The lid of an outdoor crop-spraying drone weighs 0.3 kg and turns on a stainless butt hinge, whose 1.1 mm leaves are each held by two M3 x 8 countersunk screws, 24 mm apart. Behind each leaf the screws need something to hold in, across a plastic wall of 2.2 mm on the body and 1.75 mm on the lid; the lid is shut when the body's two go in, so no spanner gets behind them, and the screws carry nylon patches that drag on whatever they turn in, because liquid thread lock would crack the lid. One part must serve both places, in rain and spray drift, which makes 600 a year.

Two loose nuts would turn with the dragging screws and couldn't be held. One plate with both threads can't turn once both screws have caught. Until then it could swing round the first one, so its flat face must be bonded to the wall before the hinge goes on.

The plate is 3 mm thick, which gives six turns of M3 thread. On the thicker wall the screw still reaches 8 − 1.1 − 2.2 = 4.7 mm past the plastic, so it runs right through the plate. A width of 7 mm leaves 2 mm of metal beside each thread, and round ends bring the length to 31 mm.

Stainless 304 suits the wet place and the stainless screws. The outline is laser cut and the two holes are tapped.

CAD program (FreeCAD, mm):

```python
"""Nut plate."""

import math
import FreeCAD as App
import Part
from FreeCAD import Vector


def sin(angle):
    return math.sin(math.radians(angle))


def cos(angle):
    return math.cos(math.radians(angle))


HINGE_BOLT = (11.3, 12)
NUT_PLATE_W, NUT_PLATE_T = 7, 3


def ring(count, radius, start=0):
    return [(radius * cos(start + 360 * k / count), radius * sin(start + 360 * k / count)) for k in range(count)]


NUT_PLATE_HOLES = ring(2, HINGE_BOLT[1], 90)

r = NUT_PLATE_W / 2
y = HINGE_BOLT[1]
outline = Part.Wire([
    Part.Arc(Vector(r, y, 0), Vector(0, y + r, 0), Vector(-r, y, 0)).toShape(),
    Part.LineSegment(Vector(-r, y, 0), Vector(-r, -y, 0)).toShape(),
    Part.Arc(Vector(-r, -y, 0), Vector(0, -y - r, 0), Vector(r, -y, 0)).toShape(),
    Part.LineSegment(Vector(r, -y, 0), Vector(r, y, 0)).toShape(),
])
plate = Part.Face(outline).extrude(Vector(0, 0, NUT_PLATE_T))

for hole_x, hole_y in NUT_PLATE_HOLES:  # M3
    plate = plate.cut(Part.makeCylinder(1.5, NUT_PLATE_T + 2, Vector(hole_x, hole_y, -1)))

result = plate
Part.show(result)
```
